A small air reservoir in a laboratory instrument is a level tube, 32 mm outside and 28 mm inside, closed at each end by a cap that also mounts it on the sheet-metal floor; with two caps per instrument, 2,000 are needed a year. In mm from the centre of a cap's floor screws, with x outward along the tube, y across and z up from the floor: the tube's axis is at z 29 and its end at x −3, M3 screws come up through the floor at x/y 7/11.8, 7/0, −7/0 and −7/−11.8, and an M5 fitting with a 4 mm thread enters from either side at x 3, z 29. The air is moist and reaches 4.5 bar at the relief valve's setting; a camera hangs 59 above the floor.

Each cap has to seal the tube, give air to two fittings and stand on the floor. One block of aluminium 6061-T6, 22 × 40 × 47 mm, does all three. It is milled.

The tube is glued into a seat 8 mm deep and 32.3 mm wide, which leaves 0.15 mm for glue, and stops against a shoulder. At 4.5 bar the glue carries 0.45 × 32 / (4 × 8) = 0.45 MPa in shear.

Behind the shoulder a 26 mm chamber joins both ports. Its side walls are 7 mm thick, so the fittings' 4 mm threads are fully held. The end wall is 3 mm thick and sees about 0.75 × 0.45 × (13 / 3)² = 6.3 MPa.

The floor screws' holes are blind. They end 10.5 mm up, 2.3 mm below the tube's seat, so no air escapes along a thread. The screw pattern repeats after half a turn and the ports open to both sides, so the same cap fits both ends.

CAD program (build123d, mm):

```python
"""Reservoir cap."""

from build123d import *

THREAD_PITCH, THREAD_L = {2.5: 0.45, 3: 0.5, 4: 0.7, 5: 0.8}, {3: 8.5, 4: 9.5}
TANK_SCREWS = [(7, 11.8), (7, 0), (-7, 0), (-7, -11.8)]
TANK_D = 32
TANK_CAP = (22, 40, 47)
TANK_AXIS = 29
TANK_SEAT = 8
TANK_ROOM = (26, 19)
TANK_PORT = 3
TANK_BORE = TANK_D + 0.3
LOW = (Align.CENTER, Align.CENTER, Align.MIN)
CUT = Mode.SUBTRACT


def rods(points, d, z0, z1, plane=Plane.XY):
    """Cylinders from z0 to z1 over a plane: holes when cut, bosses when added."""
    return [plane * Pos(x, y, min(z0, z1)) * Solid.make_cylinder(d / 2, abs(z1 - z0)) for x, y in points]


def tapped(points, d, face, way, plane=Plane.XY):
    """Blind tapped holes into a face: the thread, and the drilled end under it."""
    return rods(points, d, face, face + way * THREAD_L[d], plane) + rods(points, d - THREAD_PITCH[d], face, face + way * (THREAD_L[d] + 2), plane)


thick, width, _ = TANK_CAP
with BuildPart() as cap:
    Box(*TANK_CAP, align=LOW)
    for d, depth in ((TANK_BORE, TANK_SEAT), TANK_ROOM):
        add(rods([(0, TANK_AXIS)], d, -thick / 2, depth - thick / 2, Plane.YZ), mode=CUT)
    add(rods([(TANK_PORT, TANK_AXIS)], 5, -width, width, Plane.XZ), mode=CUT)  # two M5 ports
    add(tapped(TANK_SCREWS, 3, 0, 1), mode=CUT)

result = cap.part
```
